A small quadcopter has two lit "eyes" in its nose, which show the pilot where it is heading, and a matching unlit one under the chin. This part is the lens of all three.

- Each seat is a round recess 4.4 mm across, with a 2.4 mm hole at its centre through about 1.7 mm of ABS.
- Behind each eye, some 7 mm inside, a white LED shines toward the hole. The inside must not show when the LED is off.
- The lens goes in from outside and stays for life; once the body is closed, nothing can be reached behind it.
- Outdoor light, 0 to 40 °C, no load but a fingertip.
- 180,000 a year.

The lens must pass light, hide what is behind it and hold without a clip, so it is a mushroom of smoked polycarbonate, moulded in a polished cavity and glued in.

The stem is 2.25 mm in a 2.4 mm hole, which leaves 0.075 mm all round for glue. It is 1.8 mm long, to use the full depth of the wall, and its end is chamfered 0.3 mm to find the hole. The head is 3.9 mm across in the 4.4 mm recess and rises as a shallow dome from a 0.5 mm rim.

A gate leaves a small stub, and in a recess this tight the stub would hold the lens off centre. One side of the head is therefore cut to a flat 1.7 mm from the axis, which gives the stub 0.5 mm of room.

The model, in CadQuery:

```python
"""Nose lens."""

import math

import cadquery as cq

VESTIGE = 0.5  # the room before a gate, which lies on a small flat where the piece sits in a close seat
EYE_SEAT_D = 4.4
LENS_STEM = 2.4
GLUE_GAP = 0.15
stem = LENS_STEM - GLUE_GAP
head = EYE_SEAT_D - 0.5
long = 1.8
seat = EYE_SEAT_D

rise = 3 / head
top = 0.5 + rise
radius = ((head / 2) ** 2 + rise**2) / (2 * rise)
half = math.atan2(rise, head / 2)  # half the angle of the arc from the top to the rim

dome = (
    cq.Workplane("XZ")
    .moveTo(0, top)
    .threePointArc(
        (radius * math.sin(half), top - radius * (1 - math.cos(half))),
        (head / 2, 0.5),
    )
    .lineTo(head / 2, 0)
    .lineTo(stem / 2, 0)
    .lineTo(stem / 2, 0.3 - long)
    .lineTo(stem / 2 - 0.3, -long)
    .lineTo(0, -long)
    .close()
    .revolve(360, (0, 0), (0, 1))
)
gate_flat = (
    cq.Workplane("YZ")
    .workplane(offset=seat / 2 - VESTIGE)
    .rect(2 * seat, 2 * seat)
    .extrude(seat)
)

result = dome.cut(gate_flat)
```
